- Changes a horizontal pull into lift at one rear corner of a rack carrier.
- Datum: a fixed axle, 30 mm in diameter, on which the part swings through 51° on a lined bush (34 mm outside).
- Lift link: pinned 70 mm from the axle, on the inner side. Worst load 3.1 kN, nearly vertical.
- Tie rod: pinned 90 mm from the axle, 100° round from the link's pin, on the outer side. It pulls up to 2.7 kN. These places match the crank at the rod's other end, so that both turn alike.
- Both pins are bought shoulder screws: 16 mm shoulder, M12 thread 18 mm long.
- Indoors, no greasing.
- 4,000 pieces a year.

All forces lie in two parallel planes, one on each side, so a flat plate with two arms will do. It is laser-cut from 20 mm S355. The hub is then bored and the pin threads tapped in one set-up, which keeps the three centres true.

The threads set the thickness, since each M12 needs 18 mm. It also gives the bush 20 mm of length: the two pulls add to 4.1 kN, or 4.1 kN/(30 × 20) = 7 MPa on average, which suits a dry lining. The pulls lie to either side of the plate and tilt it, so the pressure at the bush's edges is to be tested.

The hub is 58 mm across with a 34 mm bore. At that section 3.1 kN × 70 mm bends it with 24 MPa. The arms taper to eyes of 32 mm, and a 15 mm radius joins them in the inner corner.

The model, in OpenSCAD:

```openscad
// Rear bell crank.

$fn = 96;

eps = 0.01;

LEAD_IN = 0.5;
AXLE_BUSH = 34;  // the bush's outside; this part's bush has no flange and is 20 long
LIFT_ARM = 70;
TIE_ARM = 90;
TIE_ANGLE = 100;
BELL_T = 20;
BELL_HUB = 58;
EYE = 32;
PIN_THREAD = 12;
INNER_FILLET = 15;

function polar(r, angle, about = [0, 0]) = about + r * [cos(angle), sin(angle)];

BELL_PINS = [[LIFT_ARM, 0], polar(TIE_ARM, TIE_ANGLE)];

// A through bore with a lead-in at both ends.
module seat(d, low, high) {
    r = d / 2;
    rotate_extrude()
        polygon([
            [0, low - eps],
            [r + LEAD_IN + eps, low - eps],
            [r, low + LEAD_IN],
            [r, high - LEAD_IN],
            [r + LEAD_IN + eps, high + eps],
            [0, high + eps]
        ]);
}

// Round holes at the given spots.
module holes(spots, d) {
    for (p = spots)
        translate(p)
            circle(d = d);
}

// Two round ends and the flanks that touch both.
module lever(hub, eye, length, angle = 0) {
    flank = acos((hub - eye) / 2 / length);
    tip = polar(length, angle);
    hull() {
        circle(d = hub);
        translate(tip)
            circle(d = eye);
        polygon([
            polar(hub / 2, angle - flank),
            polar(eye / 2, angle - flank, tip),
            polar(eye / 2, angle + flank, tip),
            polar(hub / 2, angle + flank)
        ]);
    }
}

module bell_outline() {
    difference() {
        // The inner corner between the two arms is rounded.
        offset(r = -INNER_FILLET)
            offset(delta = INNER_FILLET)
                union() {
                    lever(BELL_HUB, EYE, LIFT_ARM);
                    lever(BELL_HUB, EYE, TIE_ARM, TIE_ANGLE);
                }
        holes(BELL_PINS, PIN_THREAD);
    }
}

difference() {
    linear_extrude(height = BELL_T)
        bell_outline();
    seat(AXLE_BUSH, 0, BELL_T);
}
```
